- The landing gear of a hexacopter hangs from the airframe at four places. This part closes the clamp there from below, round a level tube of the gear.
- Datum: the tube's axis.
- Tube: 25 mm outside diameter, painted.
- Upper half of the clamp: a fixed block with a half-round seat, whose flat faces end 0.5 mm above the axis. It has M5 threads, 16 mm deep, 18.5 mm to either side of the axis.
- Load: gear and full powder vessels, about 45 kg, pull down at up to 1.8 g in flight. Allow 400 N on one clamp, for when two of the four carry everything.
- The clamp must grip the tube so that it can't turn or slide.
- Outdoors, with vibration. 240 a year.

The part is a short beam between two screws, pulled down in its middle by the tube. I mill it from 6061: first the profile, then two 5.5 mm holes in a jig.

The seat is a 12.5 mm radius, and the flat faces stop 0.5 mm short of the tube's axis. With the same on the upper half, 1 mm stays open between them, so the screws squeeze the tube and not each other.

It reaches 18 mm below the tube's axis, which leaves 5.5 mm under the tube, and is 16 mm thick. 400 N in the middle of a 37 mm span bends it with 46 MPa. The screws' preload bends it more: 1 kN each, spread over the tube, gives about 150 MPa. So they are tightened to only 1 N m and locked.

The width of 50 mm leaves 3.75 mm of metal outside each screw hole. The profile's corners have 0.5 mm chamfers, so the seat's straight edges don't cut the paint. Its two half-round edges, at the end faces, are drawn sharp and would mark it: they must be deburred by hand, about 0.3 mm.

The model, in build123d:

```python
"""Hanger cap, drawn upside down: the tube's axis is the y axis, and the cap lies above it."""

import math
from functools import cache
from build123d import *

SIDES = (1, -1)
CLEAR = {3: 3.4, 4: 4.5, 5: 5.5, 6: 6.6}  # clearance holes, ISO 273 medium
PITCH = {3: 0.5, 4: 0.7, 5: 0.8, 6: 1}
HEADS = {"ISO4762": {3: (5.5, 3, 2.5), 4: (7, 4, 3), 5: (8.5, 5, 4), 6: (10, 6, 5)}, "TAPPING": {3: (5.7, 2.4, 2)},
         "ISO7380": {3: (5.7, 1.65, 2), 4: (7.6, 2.2, 2.5), 5: (9.5, 2.75, 3), 6: (10.5, 3.3, 4)}}  # diameter, height, key
LEAD_IN = 0.5
CLAMP_H = 28
CLAMP_GAP = 0.5
PIN_L = 45
PIN_THREAD = (5, 9.5)
PLATE_T = 4
DECK = CLAMP_H + PLATE_T
HANGER_W = 50
HANGER_T = 16
HANGER_CAP_H, HANGER_CAP_SCREW = 18, 18.5
BUTTON_THREAD = 16
ISOLATOR_H = 26
ISOLATOR_SCREW = 30
ENGINE_Z = DECK + ISOLATOR_H + PLATE_T
ENGINE_BOLT = 30  # four M6 on a 60 mm square
HUB_SEAT = (201, 210)
HUB_DRAW = 0.5
HUB_NUT = (12, 17, 4.5)
HUB_NUT_PITCH = 1
PROP_Z = 215
MUFFLER_X = 67
EXHAUST_Y = 36
MUFFLER_SCREW = 17
HORN_R = 15
STUD_H = 5.4
IGNITION_SCREW = 20
PROP_CIRCLE = 32
PROP_BOLTS = 6
NECK_D = 64
NECK_PITCH = 3
NECK_THREAD = 32
CAP_H = 36
CAP_TOP = 10
CAP_RELIEF = 6
PUMP_SCREW = 20
COCK_SCREW = 15
COCK_SQUARE = (-16, -10)
RELAY_SCREW = 30
LEG_D = 25
BAR_Z = 490
CROSS_W = 20
CROSS_Z = 285
TRAY_W = 15
TRAY_Y = 62.5
TRAY_Z = BAR_Z - (LEG_D + TRAY_W) / 2
TRAY_UNDER = TRAY_Z - TRAY_W / 2
BEACON_SCREW = 16
SMA_D = 6.35
SMA_PITCH = 25.4 / 36
SWITCH_SCREW = 15
ALTIMETER_SCREW = 25
CAMERA_SCREW = 16.5
VESSEL_BOLT = 157
OUTLET_Z = 436
CONE_SEAT = 12.4
VESSEL_EAR = 12
BEARER_TOP = CROSS_Z + 1.5 * CROSS_W
LANCE_D = 16
LANCE_TIP = -1008
LANCE_Y = 67
LANCE_Z = 385
LANCE_THREAD = 18
LANCE_PITCH = 1.5
PINCH_Z = -14
LANCE_CLAMP_Y = (-11, 12)
SLIT = 6
SPINDLE_THREAD = 22
HEAD_HALF = 18
TEE_HALF = 12
GAUGE_DROP = 8
GAUGE_STEM = (10, 6)
VALVE_X = -60
VALVE_L = 70
VALVE_SCREW = 18
NIPPLE_D = 18
NIPPLE_PITCH = 1.5
NIPPLE_L = 10
VALVE_FLANGE, VALVE_EAR = (18, 22), 22
LANCE_L = VALVE_X - VALVE_L / 2 + LANCE_THREAD - 2 - LANCE_TIP


def sin(degrees):
    return math.sin(math.radians(degrees))


def cos(degrees):
    return math.cos(math.radians(degrees))


def rod(d, start, end):
    run = Vector(end) - Vector(start)
    return Solid.make_cylinder(d / 2, run.length, Plane(start, z_dir=run))


def post(d, z0, z1, x=0, y=0):
    return rod(d, (x, y, z0), (x, y, z1))


def span(size, middle=0):
    return middle - size / 2, middle + size / 2


def square(x, y):
    return [(a * x, b * y) for a in SIDES for b in SIDES]


def circle(radius, count, first=0):
    return [(radius * cos(first + 360 * k / count), radius * sin(first + 360 * k / count)) for k in range(count)]


def tapped(d, ends, pitch=None, male=False):
    return [{"male": male, "d": d, "pitch": pitch or PITCH[d], "from": tuple(a), "to": tuple(b)} for a, b in ends]


def upright(places, z0, z1):
    return [((x, y, z0), (x, y, z1)) for x, y in places]


PROP_HOLES = circle(PROP_CIRCLE / 2, PROP_BOLTS, 30)
EXHAUST_THREADS = [((MUFFLER_X, EXHAUST_Y, z), (MUFFLER_X, EXHAUST_Y - 12, z)) for z in span(2 * MUFFLER_SCREW)]
HUB_THREADS = upright(PROP_HOLES, PROP_Z, HUB_SEAT[0])
RELAY_SCREWS = [(0, s * RELAY_SCREW) for s in SIDES]
GNSS_SCREWS = [(0, -30), (0, 30)]
THREADS = {
    "Hinge pin": tapped(PIN_THREAD[0], upright([(0, 0)], -PIN_L, -PIN_L - PIN_THREAD[1]), male=True),
    "Lower crankcase": tapped(6, upright(square(ENGINE_BOLT, ENGINE_BOLT), ENGINE_Z, ENGINE_Z + 12)),
    "Cylinder": tapped(5, EXHAUST_THREADS),
    "Crankshaft": tapped(HUB_NUT[0], upright([(0, 0)], HUB_SEAT[1] - HUB_DRAW, HUB_SEAT[1] + HUB_NUT[2]), HUB_NUT_PITCH, male=True),
    "Drive hub": tapped(5, HUB_THREADS),
    "Hub nut": tapped(HUB_NUT[0], upright([(0, 0)], 0, HUB_NUT[2]), HUB_NUT_PITCH),
    "Throttle": tapped(3, upright([(0, HORN_R)], 0, STUD_H + 3)),
    "Servo horn": tapped(3, upright([(0, HORN_R)], STUD_H, -3)),
    "Ignition box": tapped(4, upright([(s * IGNITION_SCREW, 0) for s in SIDES], 0, 9)),
    "Isolator": [t for zs in ((0, 8), (ISOLATOR_H, ISOLATOR_H - 8)) for t in tapped(5, upright([(0, s * ISOLATOR_SCREW) for s in SIDES], *zs))],
    "Fuel pump": tapped(4, upright([(s * PUMP_SCREW, 0) for s in SIDES], 0, 9)),
    "Fuel cock": tapped(4, upright([(0, s * COCK_SCREW) for s in SIDES], 0, 9)),
    "Fuel spindle": tapped(3, upright([(0, 0)], COCK_SQUARE[0], COCK_SQUARE[0] + 8)),
    "Starter relay": tapped(3, upright(RELAY_SCREWS, 0, -8)),
    "Pack plug": tapped(BUTTON_THREAD, upright([(0, 0)], 0, -10), 1, male=True),
    "Fuel barb": tapped(5, upright([(0, 0)], 0, -5), male=True),
    "Fuel elbow": tapped(10, upright([(0, 0)], 0, -5), 1, male=True),
    "Filler neck": tapped(NECK_D, upright([(0, 0)], 0, 4 - NECK_THREAD), NECK_PITCH, male=True),
    "Filler cap": tapped(NECK_D, upright([(0, 0)], -CAP_H, -CAP_TOP - CAP_RELIEF), NECK_PITCH),
    "Link screw": tapped(3, upright([(0, 0)], 0, -6), male=True),
    "Lever screw": tapped(3, upright([(0, 0)], 0, -6), male=True),
    "Shell screw": tapped(4, upright([(0, 0)], 0, -8), male=True),
    "Strap nut": tapped(5, upright([(0, 0)], -2.2, 2)),
    "Vessel": tapped(6, upright([(s * VESSEL_BOLT, 0) for s in SIDES], (CONE_SEAT - 6) / 2, VESSEL_EAR)),
    "Cap vent": tapped(5, upright([(0, 0)], 0, -CAP_TOP), male=True),
    "Satellite receiver": tapped(4, upright(GNSS_SCREWS, 0, 10)),
    "Arming button": tapped(BUTTON_THREAD, upright([(0, 0)], 0, -20), 1, male=True),
    "Button nut": tapped(BUTTON_THREAD, upright([(0, 0)], 0, 4), 1),
    "Plug nut": tapped(BUTTON_THREAD, upright([(0, 0)], 0, 4), 1),
    "Radio aerial": tapped(SMA_D, upright([(0, 0)], 0, -10), SMA_PITCH, male=True),
    "Aerial nut": tapped(SMA_D, upright([(0, 0)], 0, 2), SMA_PITCH),
    "Beacon": tapped(4, [((0, y, 0), (10, y, 0)) for y in span(2 * BEACON_SCREW)]),
    "Master switch": tapped(4, upright([(0, s * SWITCH_SCREW) for s in SIDES], 0, -12)),
    "Altimeter": tapped(4, upright([(s * ALTIMETER_SCREW, 0) for s in SIDES], 0, -12)),
    "Camera": tapped(3, upright([(0, s * CAMERA_SCREW) for s in SIDES], 0, -8)),
    "Valve actuator": tapped(4, upright([(s * VALVE_SCREW, TRAY_Y - LANCE_Y) for s in SIDES], TRAY_UNDER - LANCE_Z, TRAY_UNDER - LANCE_Z - 12))
    + tapped(4, upright([(0, s * VALVE_EAR) for s in SIDES], VALVE_FLANGE[1], VALVE_FLANGE[1] + 10)),
    "Valve body": tapped(LANCE_D, [((-VALVE_L / 2, 0, 0), (LANCE_THREAD - 2 - VALVE_L / 2, 0, 0))], LANCE_PITCH)
    + tapped(NIPPLE_D, [[(-VALVE_X, s * (TEE_HALF + y), 0) for y in (0, NIPPLE_L)] for s in SIDES], NIPPLE_PITCH, male=True),
    "Vessel head": tapped(NIPPLE_D, [[(0, -HEAD_HALF - y, OUTLET_Z - BEARER_TOP) for y in (0, NIPPLE_L)]], NIPPLE_PITCH, male=True)
    + tapped(GAUGE_STEM[0], [[(0, HEAD_HALF - y, OUTLET_Z - BEARER_TOP - GAUGE_DROP) for y in (0, GAUGE_STEM[1])]], 1),
    "Vessel gauge": tapped(GAUGE_STEM[0], [[(0, HEAD_HALF - y, -GAUGE_DROP) for y in (0, GAUGE_STEM[1])]], 1, male=True),
    "Hose union": tapped(NIPPLE_D, upright([(0, 0)], 0, NIPPLE_L), NIPPLE_PITCH),
    "Lance": tapped(LANCE_D, [((LANCE_L - LANCE_THREAD, 0, 0), (LANCE_L, 0, 0))], LANCE_PITCH, male=True),
    "Lance clamp": tapped(5, [((0, SLIT / 2, PINCH_Z), (0, LANCE_CLAMP_Y[1], PINCH_Z))]),
    "Clamp spindle": tapped(5, upright([(0, 0)], -4, -SPINDLE_THREAD), male=True),
}


def saddle(height):
    """Half a clamp on the legs' top bar."""
    with BuildSketch() as profile:
        with Locations((0, CLAMP_GAP)):
            Rectangle(HANGER_W, height - CLAMP_GAP, align=(Align.CENTER, Align.MIN))
        Circle(LEG_D / 2, mode=Mode.SUBTRACT)
        chamfer(profile.vertices(), LEAD_IN)
    return profile.sketch


@cache
def make_hanger_cap():
    with BuildPart() as cap:
        extrude(Plane.XZ * saddle(HANGER_CAP_H), amount=HANGER_T / 2, both=True)
        with Locations([(s * HANGER_CAP_SCREW, 0) for s in SIDES]):
            Hole(CLEAR[5] / 2)
    return cap.part


@cache
def make_standard(name):
    """A screw or dowel by its name."""
    norm, size = name.split()
    d, length = map(float, size.lstrip("M").split("x"))
    with BuildPart() as part:
        if norm == "ISO2338":
            add(post(d, 0, length))
            chamfer(part.edges().filter_by(GeomType.CIRCLE), d / 10)
        else:
            head, height, key = HEADS[norm][d]
            crown = 0.45 * head if norm == "ISO4762" else 0.3 * head
            rim = 0.9 * height if norm == "ISO4762" else 0.3 * height
            with BuildSketch(Plane.XZ):
                Polygon((0, -length), (0.4 * d, -length), (d / 2, 0.1 * d - length), (d / 2, 0), (head / 2, 0), (head / 2, rim), (crown, height), (0, height), align=None)
            revolve()
            with BuildSketch(Plane.XY.offset(height)):
                RegularPolygon(key / 2, 6, major_radius=False)
            extrude(amount=-0.55 * height, mode=Mode.SUBTRACT)
    return part.part


AL6061, AL7075, AL5052 = "aluminium 6061-T6", "aluminium 7075-T6", "aluminium 5052-H32"
GREY, DARK, BRIGHT, BLACK, RED = "#7f8f95 anodised aluminium", "#3a4246 anodised aluminium", "aluminium", "black plastic", "#c0211b"
GEAR = "#6c7a80 paint"
MADE = {
    (AL5052, DARK): ["Upper plate"],
    (AL5052, BRIGHT): ["Tank strap", "Receiver bridge"],
    (AL5052, "#a9b9bf anodised aluminium"): ["Battery lid"],
    (AL5052, GEAR): ["Battery box", "Beacon bracket", "Aerial tab", "Vessel guide"],
    (AL6061, DARK): ["Lower plate", "Root clamp base", "Root clamp cap", "Tip clamp base", "Tip clamp cap", "Leg hanger", "Hanger cap", "Mount plate", "Engine plate", "Controller plate"],
    (AL6061, GREY): ["Inner tube", "Side tube", "Outer tube", "Strut", "Strut eye", "Lance clamp", "Fuel manifold", "Bearer bush", "Rail bush"],
    (AL6061, GEAR): ["Leg frame", "Skid", "Side rail", "Crossbar", "Brace left", "Brace right", "Vessel bearer", "Lance rail", "Tray rail", "Tray front", "Tray rear"],
    (AL7075, GREY): ["Hinge sleeve", "Hinge spigot", "Lance", "Clamp spindle"],
    (AL7075, BRIGHT): ["Hub washer"],
    ("ASA", f"{RED} plastic"): ["Shell"],
    ("PA12", f"{RED} plastic"): ["Arm collar", "Filler well"],
    ("PA12", BLACK): ["Antenna mast", "Controller case", "Hub box", "Hub lid"],
    ("HDPE", "white plastic"): ["Fuel tank"],
    ("acetal (POM)", "#434c51 plastic"): ["Filler cap", "Throttle link"],
    ("rubber NBR", "black rubber"): ["Cap gasket", "Well seal"],
    ("rubber EPDM", "#666f73 rubber"): ["Skid sleeve"],
    ("foam", "black rubber"): ["Battery spacer", "Battery pad", "Damping pad", "Tank pad", "Rain seal"],  # closed-cell nitrile foam, which bears petrol
    ("FR4", "green plastic"): ["Controller board", "Hub board"],
}
SAME_SHAPE = {f"{place} clamp {half}": f"clamp_{half}" for place in ("Root", "Tip") for half in ("base", "cap")}
STANDARD = {
    "ISO2338 4x8": ["Root dowel", "Tip dowel"],
    "TAPPING 3x8": ["Controller board screw", "Hub board screw"],
    "ISO7380 M3x6": ["Servo screw", "Battery lid screw", "Camera screw"],
    "ISO7380 M3x8": ["Relay screw"],
    "ISO7380 M4x8": ["Keeper screw", "Bridge screw", "Receiver screw"],
    "ISO7380 M4x10": ["Latch screw", "Ignition screw", "Pump screw", "Valve screw", "Well screw"],
    "ISO7380 M4x12": ["Beacon screw"],
    "ISO7380 M4x25": ["Rail screw"],
    "ISO7380 M4x30": ["Hub lid screw"],
    "ISO7380 M4x6": ["Spigot screw"],
    "ISO7380 M6x16": ["Hanger screw"],
    "ISO4762 M3x8": ["Controller case screw"],
    "ISO4762 M5x10": ["Strap bolt"],
    "ISO4762 M5x12": ["Isolator foot screw", "Isolator head screw"],
    "ISO4762 M5x16": ["Root screw", "Tip screw"],
    "ISO4762 M5x20": ["Strut screw", "Pinch screw"],
    "ISO4762 M5x30": ["Hanger cap screw"],
    "ISO4762 M5x40": ["Propeller bolt"],
    "ISO4762 M5x45": ["Root bolt", "Tip bolt"],
    "ISO4762 M5x70": ["Muffler screw"],
    "ISO4762 M6x16": ["Engine bolt"],
    "ISO4762 M6x30": ["Vessel bolt"],
    "ISO7040 M5": ["Hinge nut"],
}
UNITS = {  # bought units: their parts with finish and grams
    "two-stroke two-cylinder boxer petrol motor 122 cc 13 hp with electric starter and choke servo": {
        "Lower crankcase": ("#8d9698 paint", 310), "Upper crankcase": ("#8d9698 paint", 300), "Main bearing": ("steel", 30), "Shaft seal": ("black rubber", 6),
        "Crankshaft": ("steel", 430), "Drive hub": (BRIGHT, 60), "Hub nut": ("steel", 5), "Hall sensor": (BLACK, 4), "Cylinder": (BRIGHT, 350), "Spark plug": ("chrome", 24),
        "Connecting rod": ("steel", 40), "Piston": (BRIGHT, 68), "Reed block": (BLACK, 25), "Carburettor": (BRIGHT, 100), "Throttle": ("brass", 12),
        "Choke": ("zinc steel", 8), "Choke servo": ("#a5aeb1 paint", 22), "Air filter": ("chrome", 90), "Starter gears": (BRIGHT, 190), "Starter motor": ("black paint", 260)},
    "balanced carbon propeller 29 x 10, clockwise, 8000 rpm": {"Propeller CW": ("#4f585a paint", 240)},
    "balanced carbon propeller 29 x 10, anticlockwise, 8000 rpm": {"Propeller CCW": ("#4f585a paint", 240)},
    "side-outlet muffler for 122 cc twin": {"Muffler": (BRIGHT, 112)},
    "twin CDI ignition 6 to 8.4 V 7 W": {"Ignition box": ("#a5aeb1 paint", 140)},
    "standard servo 7.4 V 2 A 2 N m": {"Servo": (BLACK, 62), "Servo horn": (BRIGHT, 4)},
    "wire-rope isolator 80 x 26, 300 N in tension": {"Isolator": (BRIGHT, 62)},
    "adjustable over-centre toggle latch 180 kg with safety catch": {"Latch base": ("stainless steel", 24), "Latch lever": ("stainless steel", 45)},
    "hardened shoulder screw 6 x 45 with M5 thread": {"Hinge pin": ("zinc steel", 14)},
    "sintered bronze friction washer 6.2 x 24 x 2": {"Friction washer": ("brass", 6)},
    "nest of five disc springs 18 x 6.2 x 0.8, 4.7 high when free": {"Disc springs": ("blackened steel", 6)},
    "ground steel spacer bush 6 x 12 x 13": {"Thrust bush": ("zinc steel", 8)},
    "Micro-Fit 3.0 socket and plug, 6 ways": {"Harness plug": (BLACK, 3)},
    "Micro-Fit 3.0 socket and plug, 4 ways": {"Lead plug": (BLACK, 2)},
    "Micro-Fit 3.0 socket and plug, 2 ways": {"Probe plug": (BLACK, 1)},
    "keeper for toggle latch": {"Latch keeper": ("stainless steel", 8)},
    "ribbed rubber tube plug 45 with two slit holes": {"Arm plug": ("black rubber", 12)},
    "domed rubber tube plug 22": {"Skid plug": ("#4c5558 rubber", 6)},
    "split rubber grommet 16 x 6.5": {"Harness grommet": ("black rubber", 1)},
    "split rubber grommet 16 x 13.5": {"Tube grommet": ("black rubber", 1)},
    "split flanged rubber cable bush 8 x 4": {"Coax bush": ("black rubber", 1), "Beacon bush": ("black rubber", 1)},
    "split flanged FKM cable bush 22 x 18": {"Lead bush": ("black rubber", 1)},
    "edge clip with cable tie, for 3 to 6 mm plate": {"Edge clip": (BLACK, 1)},
    "self-adhesive cable clip 16 x 28": {"Lead clip": ("#8fa3a8 plastic", 1)},
    "flanged button screw M3x6": {"Link screw": ("stainless steel", 0.6), "Lever screw": ("stainless steel", 0.6)},
    "flanged button screw M4x8": {"Shell screw": ("stainless steel", 1.4)},
    "CLINCH M3": {"Lid nut": ("zinc steel", 0.3)},
    "self-clinching nut M5": {"Strap nut": ("zinc steel", 1)},
    "rubber tank bush 24 x 18": {"Tank bush": ("black rubber", 2)},
    "spin-weld HDPE filler neck M64x3": {"Filler neck": (BLACK, 40)},
    "tank vent valve M5": {"Cap vent": (BLACK, 1)},
    "hose barb M5 with sealing ring, for 3 mm hose": {"Fuel barb": ("brass", 3)},
    "swivel elbow hose barb M10x1 with sealing ring": {"Fuel elbow": ("brass", 18)},
    "petrol feed pump with regulator and anti-siphon valve 7.4 V 5 W": {"Fuel pump": (BLACK, 130)},
    "tank fitting with level sensor 7.4 V": {"Fuel pickup": (BRIGHT, 55)},
    "push-in tank drain with screw cap": {"Sump drain": (BRIGHT, 15)},
    "quarter-turn panel fuel cock with detents, for 5 mm hose": {"Fuel cock": (BRIGHT, 45), "Fuel spindle": ("stainless steel", 22), "Fuel lever": (f"{RED} plastic", 3)},
    "formed in-tank fuel hose 5 x 8 with weighted strainer": {"Pickup hose": ("black rubber", 30)},
    "flight controller with IMU, barometer, two supplies and two CAN ports 7.4 V 4 W": {"Flight controller": ("#30343a plastic", 90)},
    "control and video radio 7.4 V 5 W": {"Radio": ("#5b6570 plastic", 60)},
    "868 MHz emergency-stop receiver with relay and inner antenna 7.4 V 0.5 W": {"Stop receiver": ("#5b6570 plastic", 40)},
    "potted six-way solid-state starter relay with CAN and current limit, 60 A": {"Starter relay": (BLACK, 190)},
    "dual-antenna GNSS receiver with compass 7.4 V 2 W": {"Satellite receiver": ("#6d868d plastic", 120)},
    "sealed push button 16 mm 2 A": {"Arming button": ("stainless steel", 22), "Button cap": (BLACK, 1)},
    "panel nut M16x1": {"Button nut": ("stainless steel", 3), "Plug nut": ("stainless steel", 3)},
    "helical GNSS antenna": {"Heading antenna": ("#a9bcc2 plastic", 20)},
    "2.4 GHz whip aerial with bulkhead base": {"Radio aerial": ("#d5dcde plastic", 12)},
    "SMA panel nut": {"Aerial nut": ("brass", 0.4)},
    "LED status beacon 7.4 V 3 W": {"Beacon": ("#b9c6ca plastic", 30)},
    "sealed two-pole master switch off-stop-run 2 A": {"Master switch": ("#77858a plastic", 40)},
    "radar altimeter 7.4 V 2 W": {"Altimeter": (BLACK, 110)},
    "forward camera 7.4 V 2 W": {"Camera": (BLACK, 55)},
    "sealed lithium battery pack 7.4 V 14 Ah with protection and thermistor": {"Battery": ("#27425f plastic", 540)},
    "sealed lithium starter battery pack 14.8 V 4 Ah 100 A with protection and thermistor": {"Starter battery": ("#5f2727 plastic", 440)},
    "sealed keyed two-pole bulkhead plug M16x1 60 A": {"Pack plug": (BLACK, 14)},
    "certified dry-powder pressure vessel 16 L 14 bar with cock, gauge, charging valve and burst disc": {
        "Vessel": (f"{RED} paint", 3950), "Vessel head": ("brass", 520), "Vessel cock": ("chrome", 40), "Vessel gauge": ("chrome", 15)},
    "swivel hose union M18x1.5 with O-ring, barbed tail and swaged ferrule": {"Hose union": ("brass", 40)},
    "powder hose 13 x 19, 150 long": {"Short hose": ("black rubber", 35)},
    "powder hose 13 x 19, 285 long": {"Long hose": ("black rubber", 65)},
    "ball valve DN10 PN40 with tee": {"Valve body": ("brass", 340), "Valve ball": ("chrome", 25)},
    "quarter-turn actuator with gear motor and spring return 7.4 V 6 W": {"Valve actuator": (BLACK, 150), "Actuator output": ("steel", 18)},
}
PIECES = {
    **{name: {"folder": SAME_SHAPE.get(name, name.lower().replace(" ", "_")), "material": material, "finish": finish} for (material, finish), names in MADE.items() for name in names},
    **{name: {"bought": size, "finish": "stainless steel"} for size, names in STANDARD.items() for name in names},
    **{name: {"bought": unit, "finish": finish, "grams": grams} for unit, parts in UNITS.items() for name, (finish, grams) in parts.items()},
}
for name, piece in PIECES.items():
    if name in THREADS:
        piece["threads"] = THREADS[name]
    if "bought" in piece and piece["finish"].endswith("rubber"):
        piece["material"] = "rubber NBR"
PIECES["Filler neck"]["material"] = "HDPE"
PIECES["Propeller CW"]["material"] = PIECES["Propeller CCW"]["material"] = "carbon fibre"
PIECES["Shaft seal"]["material"] = PIECES["Lead bush"]["material"] = "rubber FKM"

result = make_hanger_cap() if make_hanger_cap else make_standard(PIECES['Hanger cap']['bought'])
```
